We need a shield over the cross tubes in the bed of a laser cutter. It keeps the cutting beam off the tube, and sends falling slugs into the hoppers on both sides instead of letting them pile up.

Datum is the middle of the tube's top face. The tube is 100 wide. The 3 mm rims of two hoppers lie on it and bend down at 60 degrees, 58 to each side of the middle, with an outside radius of 6. The slats that carry the sheet hang down to 95 above the tube. Along the tube, there is room from 30 to 780 from the bed's centre line, and the hopper mouths reach from 23 to 767.

It meets sparks, dross and slugs of up to a few kilograms. Each machine takes six: 1,200 a year.

Slugs must slide off by themselves, so the shield is a gable. Its sides slope at 55 degrees; even with a friction of 0.6, steel starts to slide on steel at 31. A flatter roof would hold sticky dross more easily, and one of 60 degrees on the same base would hit the slats.

Each leg is 120 mm long and so reaches 69 mm out from the ridge, beyond the hopper's bend. The legs rest on the two bends, which centres the cap, and they are welded there. The rounded ridge ends about 7 mm under the slats.

It is 2 mm S235, laser-cut as a plain rectangle and folded once. The length of 714 mm lies between 36 and 750 mm from the bed's centre line, clear of the neighbours at both ends.

CAD program (build123d, mm):

```python
"""Cross cap, drawn with one leg flat. The origin is the sharp outer corner of the ridge, midway along the cap.
In place the cap is turned by -55 degrees about x, and the origin lies 91.3 above the tube's top face."""

import math
from build123d import *

X, Y, Z = Vector(1, 0, 0), Vector(0, 1, 0), Vector(0, 0, 1)


def about(middle, reach):
    return (middle - reach, middle + reach)


SHEET = 2
RIDGE_SLOPE = 55  # degrees from level, once in place: slugs slide off into the hoppers
CROSS_CAP = (714, 120)
WAYS = {"x": X, "y": Y, "z": Z}


def square_to(axis, at):
    return {"x": Plane.YZ.offset(at), "y": Plane.XZ.offset(-at), "z": Plane.XY.offset(at)}[axis]


def stretch(sketch, axis, span, mode=Mode.ADD):
    """Extrudes a sketch of the other two coordinates over the span along the axis."""
    with BuildPart() as solid:
        extrude(square_to(axis, span[0]) * sketch, amount=span[1] - span[0], dir=WAYS[axis])
    add(solid.part, mode=mode)


def outline(corners, radii=()):
    """A polygon; radii are (corner, radius) pairs."""
    if sum(a[0] * b[1] - a[1] * b[0] for a, b in zip(corners, [*corners[1:], corners[0]])) < 0:
        corners = corners[::-1]
    with BuildSketch() as sketch:
        add(Face(Wire.make_polygon(corners)))
        for corner, radius in radii:
            fillet(sketch.vertices().sort_by_distance((*corner, 0))[0], radius)
    return sketch.sketch


def folded(axis, span, corners, t=SHEET, radius=None):
    """Bent sheet whose bends run along the axis. The corners follow the face that is outside at the first bend; the inside radius is one thickness."""
    radius, points = radius or t, [Vector(*c) for c in corners]
    ways = [(b - a).normalized() for a, b in zip(points, points[1:])]
    turns = [math.copysign(1, a.cross(b).Z) for a, b in zip(ways, ways[1:])]
    normals = [Z.cross(way) * turns[0] for way in ways]
    mitres = [normals[0], *[(a + b) / (1 + a.dot(b)) for a, b in zip(normals, normals[1:])], normals[-1]]
    other = [((p + m * t).X, (p + m * t).Y) for p, m in zip(points, mitres)]
    radii = [(face[k + 1], radius + t * ((turn == turns[0]) == (face is corners))) for k, turn in enumerate(turns) for face in (corners, other)]
    stretch(outline([*corners, *other[::-1]], radii), axis, span)


def ridge(span, leg):
    """A gable of sheet along x. One leg lies flat, toward +y."""
    other = Vector(leg, 0).rotate(Axis.Z, 2 * RIDGE_SLOPE - 180)
    folded("x", span, [(leg, 0), (0, 0), (other.X, other.Y)])


size = CROSS_CAP

with BuildPart() as cap:
    ridge(about(0, size[0] / 2), size[1])

result = cap.part
```
